Design the front leg of a seed drone's landing gear. It leans 24° from upright, and all distances run up its axis from the axis of the skid.

At the bottom it joins the skid, a 20 mm aluminium tube, at a right angle. From 441 to 475 it passes a collar with a 21 mm bore on the hopper's wall. Above that it stands in the seed. Its top enters a socket with a 20.3 mm bore, mouth at 650 and floor at 678; a threaded plug in the leg's end stands 10 mm out of it and meets the floor.

In a 6 g landing the skid pushes up with 383 N. On wet ground there is no grip, so 156 N of that acts across the leg. We build 100 of these a year.

The leg acts as a lever over the collar. Across it, 156 N x 441 mm gives 69 N m at the collar's lower edge. A 20 x 1.5 mm tube has a section modulus of 375 mm³ and so sees 183 MPa. With a 1 mm wall it would be 254 MPa, about the yield of 6061-T6. The 20 mm outside slides through collar and socket with little play.

6061 tube is sawn, welds well to the skid and is anodised afterwards. The heat softens the metal at the foot, but the bending there is small.

The top is cut square at 668 mm, which leaves 10 mm for the plug's nose. The foot is coped to a 10 mm radius to sit on the skid, and its ears end 4 mm above the skid's axis. The tube has no cross holes, and its open top vents the weld before the plug goes in.

CAD program (build123d, mm):

```python
"""Front leg."""

from build123d import *

LEG_D = 20
LEG_L = 668
LEG_EAR = 4
LEG_WALL = 1.5
UP = (Align.CENTER, Align.CENTER, Align.MIN)
ALONG_X = Rot(0, 90, 0)


def tube(d, wall, length, cross_holes=()):
    """Along z from 0; a cross hole is (z, diameter, angle from x)."""
    with BuildPart() as part:
        with BuildSketch():
            Circle(d / 2)
            Circle(d / 2 - wall, mode=Mode.SUBTRACT)
        extrude(amount=length)
        for z, size, angle in cross_holes:
            with Locations(Pos(0, 0, z) * Rot(0, 0, angle) * ALONG_X):
                Hole(size / 2, d)
    return part.part


cross_holes = ()

with BuildPart() as leg:
    add(tube(LEG_D, LEG_WALL, LEG_L, cross_holes))
    Cylinder(LEG_D, LEG_EAR, align=UP, mode=Mode.SUBTRACT)
    with Locations(ALONG_X):
        Hole(LEG_D / 2, LEG_D)

result = leg.part
```
